- Right half of the lower cover of a guided vehicle. Datum: vehicle centre on the floor, x forward, y left, in mm.
- Continues the body above it: 980 × 650, corners R190. The left half meets it at y = 0, front and rear.
- A ledge sheet closes it at height 328. Sills of 10 mm pass beneath.
- A battery tray 183 wide, at heights 108 to 284, slides out through the rear on the centre line. Its cover is held by M5 screws at y = ±105, heights 110 and 285.
- A scanner cradle 113 wide, underside at 289.5, slides out diagonally through the right rear corner.
- A snap-in gauge for a 38 × 14 opening, on the side at x = -263, height 117.
- A bumper cable entry for a 12 mm hole, at the rear, y = -115, height 48.
- Knocks from feet and trolleys. 50 a year.

One strip about 1,465 long and 293 high, laser-cut flat with all its openings and then rolled at two corners, makes the whole half. A pressed cover would need tools that 50 a year never repay. I use 1.5 mm DC01: it rolls easily to R190, and the ledge stiffens its upper edge. The lower edge is at 35, well over the sills.

The rear opening is shared with the left half. It is 190 wide, 3.5 mm clear of the tray on each side, and grows to 214 between the cover's screws to make room for fingers and leads. The two screws on this half go into clinch nuts, because the sheet is too thin for threads.

At the right rear corner a notch 116 wide drops to 286, so the scanner leaves with its cradle. Its lower corners are rounded to R5. The gauge and the cable entry snap into their own holes.

CAD program (CadQuery, mm):

```python
"""Right skirt."""

import math
import cadquery as cq

SIDES = (-1, 1)
CLINCH = {3: (4.2, 6.3, 1.5), 4: (5.4, 7.9, 2), 5: (6.4, 8.7, 2)}  # clinch nuts: shank, body, height
SHANK = {size: sizes[0] for size, sizes in CLINCH.items()}
LENGTH, WIDTH, CORNER = 980, 650, 190
CORNER_X, CORNER_Y = LENGTH / 2 - CORNER, WIDTH / 2 - CORNER
SKIN = 1.5
SHEET = 2
SKIRT_BOTTOM = 35
SKIRT_TOP = 330
LEDGE_Z = SKIRT_TOP - SHEET
PANEL_Z = 197.5
PANEL_OPENINGS = [(190, 188), (214, 146)]  # wider between the screws, for fingers and leads
PANEL_SCREWS = [(s * 105, t * 87.5) for s in SIDES for t in SIDES]
GAUGE_HOLE = (38, 14)
GAUGE_AT = (-263, 117)
BUMPER_Z = 48
BUMPER_LEAD_Y = 115
BUMPER_ENTRY_D = 12
NOTCH_W = 116
NOTCH_BOTTOM = 286
NOTCH_R = 5
GROMMET_PLAY = 0.2
RIGHT = cq.Plane((0, -WIDTH / 2, 0), (1, 0, 0), (0, -1, 0))
REAR = cq.Plane((-LENGTH / 2, 0, 0), (0, -1, 0), (-1, 0, 0))


def half_body(inset=0):
    """The right half of the body, over the skirt's height."""
    depth = WIDTH / 2 - inset
    return (
        cq.Workplane("XY", origin=(0, -depth / 2, SKIRT_BOTTOM))
        .rect(LENGTH - 2 * inset, depth)
        .extrude(LEDGE_Z - SKIRT_BOTTOM)
        .edges("|Z and <Y")
        .fillet(CORNER - inset)
    )


notch = math.degrees(math.asin(NOTCH_W / 2 / CORNER))
cutter = (
    cq.Workplane("XZ")
    .moveTo(CORNER, (NOTCH_BOTTOM + SKIRT_TOP) / 2)
    .rect(10, SKIRT_TOP - NOTCH_BOTTOM)
    .revolve(2 * notch, (0, 0, 0), (0, 1, 0))
    .faces("<Z")
    .edges("%LINE")
    .fillet(NOTCH_R)
    .rotate((0, 0, 0), (0, 0, 1), 225 - notch)
    .translate((-CORNER_X, -CORNER_Y, 0))
)

skirt = half_body().cut(half_body(SKIN)).cut(cutter)

for opening in PANEL_OPENINGS:
    skirt = skirt.cut(
        cq.Workplane(REAR)
        .center(0, PANEL_Z)
        .rect(*opening)
        .extrude(-SKIN)
        .edges("|X")
        .fillet(3)
    )

screws = (
    cq.Workplane(REAR)
    .center(0, PANEL_Z)
    .pushPoints(PANEL_SCREWS)
    .circle(SHANK[5] / 2)
    .extrude(-SKIN)
)
bumper_entry = (
    cq.Workplane(REAR)
    .moveTo(BUMPER_LEAD_Y, BUMPER_Z)
    .circle((BUMPER_ENTRY_D + GROMMET_PLAY) / 2)
    .extrude(-SKIN)
)
gauge = cq.Workplane(RIGHT).moveTo(*GAUGE_AT).rect(*GAUGE_HOLE).extrude(-SKIN)

result = skirt.cut(screws).cut(bumper_entry).cut(gauge)
```
